- Carries the spinning half of a drone's lift motor in its bearings and centres the propeller hub.
- Depths run down from the top face of the rotor cap.
- Cap: bore 16.97 mm, depth 0 to 18.
- Bearings 6003 (17 mm bore): depth 18 to 28 and 52 to 62, with a loose spacer between their inner rings.
- From below, an M8 screw and a 22 mm washer clamp both inner rings and the spacer against the cap.
- The hub lies on the cap's top face; its bore is 24.05 mm and 15 mm deep.
- Rotor thrust pulls the cap up with 580 N at peak. Drive torque goes from cap to hub through their own screws.
- Up to 2,590 rpm under load; wet, with crop chemicals.
- 1,600 a year.

The shaft sees thrust but no drive torque, so it needs no key or flat. The cap pushes up under a head, and the M8 screw at the other end passes the pull to the bearings.

That head is 24 mm across and 4 mm high. It also serves as the hub's pilot, with 0.05 mm of play, so one turned part centres both cap and hub. Below it the shank is 17.005 mm, a k5 fit in the bearings, and 0.035 mm tight in the cap.

It is 61.5 mm long under the head, while the stack is 62 mm. The half millimetre makes the washer clamp the rings and not the shaft's end. The M8 thread is blind and 18 mm deep. A slim chamfer at the tip leads the shaft through cap and bearings.

420 stainless resists the washing. The part is turned from bar, tapped and parted off, and the shank is then ground, because turning alone won't hold a few microns over 1,600 pieces. A grinding wheel can't reach into a sharp corner between shank and head, so the shank has a relief groove right under the head, 1.5 mm wide and 0.3 mm deep. That leaves 16.5 mm of ground shank in the cap's 18 mm bore.

CAD program (CadQuery, mm):

```python
"""Motor shaft. z runs up, and the cap's top face (depth 0) is at z = 114, so a depth is 114 - z."""

import cadquery as cq

LOW_BEARING = 52
CAP_TOP = 114
SHAFT_D = 17.005
SHAFT_HEAD = (24, 4)
RELIEF = (1.5, 0.3)  # width and depth of the groove under the head, where the grinding wheel runs out
PITCH = {8: 1.25}

SHAFT_END = LOW_BEARING + 0.5
SHAFT_PROFILE = [
    (SHAFT_D / 2 - 0.8, SHAFT_END),
    (SHAFT_D / 2, SHAFT_END + 1.3),
    (SHAFT_D / 2, CAP_TOP - RELIEF[0]),
    (SHAFT_D / 2 - RELIEF[1], CAP_TOP - RELIEF[0]),
    (SHAFT_D / 2 - RELIEF[1], CAP_TOP),
    (SHAFT_HEAD[0] / 2, CAP_TOP),
    (SHAFT_HEAD[0] / 2, CAP_TOP + SHAFT_HEAD[1]),
]
SHAFT_HOLE = (8, 18)  # thread and depth


def tapped(at, m, depth):
    """A blind thread going up from a point. It has three pitches of core hole below it."""
    thread = cq.Workplane("XY", origin=at).circle(m / 2).extrude(depth)
    core = cq.Workplane("XY", origin=at).circle(round(m - PITCH[m], 1) / 2).extrude(depth + 3 * PITCH[m])
    return thread.union(core)


shaft = (
    cq.Workplane("XZ")
    .polyline([(0, SHAFT_END), *SHAFT_PROFILE, (0, SHAFT_PROFILE[-1][1])])
    .close()
    .revolve(360, (0, 0, 0), (0, 1, 0))
    .cut(tapped((0, 0, SHAFT_END), *SHAFT_HOLE))
)

result = shaft
```
